- The piece that a child's thumb pushes on a controller's stick, up to 15 N in any sideways direction.
- Datum: the tip's lower end on the stick's axis, z up.
- Stick neck: round, 4.8 mm across at z 0 and 4.7 mm at its end, z 2. It has a hole for a 1.4 × 5 mm pan head screw (head 2.7 mm across, 1.2 mm high).
- The screw needs 4 mm of thread in the neck, and the thumb must not feel its head.
- The thumb must not slip when it is damp.
- It is fitted last, from the front, after the controller's case is closed.
- 100,000 a year.

A 13.5 mm disc suits a small thumb. It is ABS, moulded and parted at its widest line, z 3.9, so the parting shows least.

A socket of about 4.9 mm slips over the neck's last 2 mm and takes the sideways push, so the screw only has to keep the tip from lifting and rocking. Above the socket a 1 mm floor leaves 4 mm of the screw for the neck. The head lies in a 4.4 mm recess, 2.6 mm deep, well below the thumb.

For grip, ten notches are cut 0.6 mm into the edge, and 24 small pips stand 0.25 mm high in two rings on top. The top's outer edge is rounded by 1.2 mm.

Solid, the disc would be thick and would sink as it cools. A ring-shaped groove from below separates the socket's wall from the outer ring and leaves 1.6 mm under the top.

The model, in CadQuery:

```python
"""Thumb tip. Sits on the end of the stick's neck and is screwed to it through its hollow."""

import cadquery as cq

SCREW_CLEAR = 1.6
NECK_D = 4.8
TIP_D, TIP_H, TIP_WIDEST, TIP_HOLE, TIP_NOTCHES = 13.5, 5.6, 3.9, 4.4, 10
TIP_SOCKET = 2
TIP_FLOOR = 1
TIP_PIPS = [(3.4, 10), (4.9, 14)]  # radius, count


bore, floor, groove = NECK_D / 2 + 0.08, TIP_SOCKET + TIP_FLOOR, TIP_H - 1.6
tip = (
    cq.Workplane("XZ")
    .polyline([(bore + 0.2, 0), (bore + 1.05, 0), (bore + 1.1, groove), (4.75, groove), (4.8, 1.2), (TIP_D / 2 - 0.5, 1.2), (TIP_D / 2, TIP_WIDEST), (TIP_D / 2 - 0.05, TIP_H),
               (TIP_HOLE / 2, TIP_H), (TIP_HOLE / 2 - 0.05, floor), (SCREW_CLEAR / 2, floor), (SCREW_CLEAR / 2, TIP_SOCKET), (bore - 0.03, TIP_SOCKET), (bore, 0.3)])
    .close()
    .revolve(360, (0, 0, 0), (0, 1, 0))
    .faces(">Z")
    .edges(cq.selectors.RadiusNthSelector(-1))
    .fillet(1.2)
)

notches = (
    cq.Workplane("XY")
    .polarArray(TIP_D / 2 + 0.5, 180 / TIP_NOTCHES, 360, TIP_NOTCHES)
    .circle(2.2 / 2)
    .extrude(TIP_H)
)
tip = tip.cut(notches)

for radius, count in TIP_PIPS:
    pips = (
        cq.Workplane("XY", origin=(0, 0, TIP_H - 0.1))
        .polarArray(radius, 180 / count, 360, count)
        .circle(0.8 / 2)
        .extrude(0.35, taper=35)
    )
    tip = tip.union(pips)

result = tip
```
